One sector of a round observatory wall needs a doorway. This is its skin, 30 a year. Heights are from the slab; widths are measured along the curve from the sector's middle.

The sector covers 45° and has an inner radius of 1,655 mm, where an aluminium foot, two end ribs and a shelf at 1,394 to 1,400 mm join it for good. A turning dome ring passes above at 1,492 mm. The door is a curved sheet, 894 mm wide and 1,174 mm high, from 113 to 1,287 mm, and must lie flush outside with foam tape in a 3 mm gap. Behind the opening an aluminium frame is the door's stop. Two hinges at 300 and 1,100 mm have M6 holes 50 mm apart, 476.5 mm from the middle. Wind presses on wall and door with 540 Pa.

The opening takes away most of the curved skin, so what is left at each side is a strip 200 mm wide and 1,180 mm high that also carries half the door's wind. That is 350 N/m, or 61 N m at mid-height. Taken as a flat strip without help from rib or frame, 4 mm sheet sees about 115 MPa. At 2 mm it would see some 460 MPa, more than twice this alloy's yield.

So it is 4 mm weldable aluminium, cut flat by laser, rolled, and coated after welding. The inner radius stays at 1,655 mm for the welded pieces.

The opening is 900 × 1,180 mm, from 110 to 1,290 mm, which gives the tape its 3 mm all round. Four 7 mm holes take the hinges. The skin is 1,484 mm high, 8 mm clear of the ring.

CAD program (FreeCAD, mm):

```python
"""Door panel."""

import math
import FreeCAD as App
import Part
from FreeCAD import Vector

PANELS = 8
SECTOR = 360 / PANELS
WALL_IN, WALL_T, DOOR_T, WALL_H = 1655, 2, 4, 1484
WALL_R, DOOR_R = WALL_IN + WALL_T, WALL_IN + DOOR_T
DOOR_HALF = 450
DOOR_Z = (110, 1290)
DOOR_GAP = 3
DOOR_HINGE_Z = (300, 1100)
HINGE_HOLE = 28
HINGE_PITCH = 50


def sin(a):
    return math.sin(math.radians(a))


def cos(a):
    return math.cos(math.radians(a))


def polar(r, a, z=0):
    return Vector(r * cos(a), r * sin(a), z)


def arc(r, a, b, z):
    return Part.Arc(polar(r, a, z), polar(r, (a + b) / 2, z), polar(r, b, z)).toShape()


def band(inner, outer, a, b, z):
    """A closed outline of lines and arcs."""
    return Part.Wire([
        arc(outer, a, b, z),
        Part.LineSegment(polar(outer, b, z), polar(inner, b, z)).toShape(),
        arc(inner, b, a, z),
        Part.LineSegment(polar(inner, a, z), polar(outer, a, z)).toShape(),
    ])


def drilled(point, way, d, depth, above=0):
    return Part.makeCylinder(d / 2, depth + above, point - way * above, way)


def curved(r, t, half, z):
    """Rolled sheet of outer radius r about z, half degrees to each side of +x."""
    return Part.Face(band(r - t, r, -half, half, z[0])).extrude(Vector(0, 0, z[1] - z[0]))


def wall_angle(along):
    return math.degrees(along / WALL_R)


def wall_holes(spots, d):
    return [
        drilled(polar(DOOR_R, wall_angle(along), z), polar(-1, wall_angle(along)), d, 2 * DOOR_T, above=1)
        for along, z in spots
    ]


DOOR_EDGE = DOOR_HALF - DOOR_GAP / 2


def hinge_holes(side):
    return [(DOOR_EDGE + side * HINGE_HOLE, z + k * HINGE_PITCH / 2) for z in DOOR_HINGE_Z for k in (-1, 1)]


part = curved(DOOR_R, DOOR_T, SECTOR / 2, (0, WALL_H))
part = part.cut(curved(DOOR_R + 1, DOOR_T + 2, wall_angle(DOOR_HALF), DOOR_Z))
part = part.cut(wall_holes(hinge_holes(1), 7))

result = part
Part.show(result)
```
